Each of a servo motor's two cable connectors needs a seal against water jets and machine oil under its flange, at temperatures up to about 90 °C. The flange is 38.1 mm square with 4 mm corner radii, has four M3 screws on a 29.4 mm square and a round tail of 28.6 mm that passes through the seal; the seat below is a machined aluminium face at least 39 mm square, with a 32 mm square opening whose corners are filled round the screws. With two in every motor, 40,000 are needed a year.

Both faces are flat, so a flat gasket does the job, cut from nitrile sheet with a steel-rule die. Nitrile withstands the oil and the temperature.

The sheet is 1.5 mm thick and is drawn down to 1.25 mm, a squeeze of 17 %. Nothing solid stops the flange, so the screws' torque sets that squeeze and has to be controlled.

The outside is 39 mm square, 0.45 mm beyond the flange on each side, so a slightly shifted gasket still covers it. The 30 mm opening clears the tail by 0.7 mm all round. Beside the seat's opening, a land about 3 mm wide is left under the flange. The screw holes are 3.2 mm, close enough for the screws to locate the gasket during assembly.

The model, in build123d:

```python
"""Gasket."""

from build123d import *

SHELL_FLANGE = (38.1, 3.2, 4)  # across, thickness, corner radius
SHELL_HOLES = 29.4
GASKET = (39, 30, 1.5)  # across, opening, free thickness
SHELL_SCREWS = [(x * SHELL_HOLES / 2, y * SHELL_HOLES / 2) for x in (-1, 1) for y in (-1, 1)]
GASKET_HOLE = 3.2

across, opening, thick = GASKET
with BuildPart() as gasket:
    with BuildSketch():
        RectangleRounded(across, across, SHELL_FLANGE[2])
        Circle(opening / 2, mode=Mode.SUBTRACT)
        with Locations(*SHELL_SCREWS):
            Circle(GASKET_HOLE / 2, mode=Mode.SUBTRACT)
    extrude(amount=thick)

result = gasket.part
```
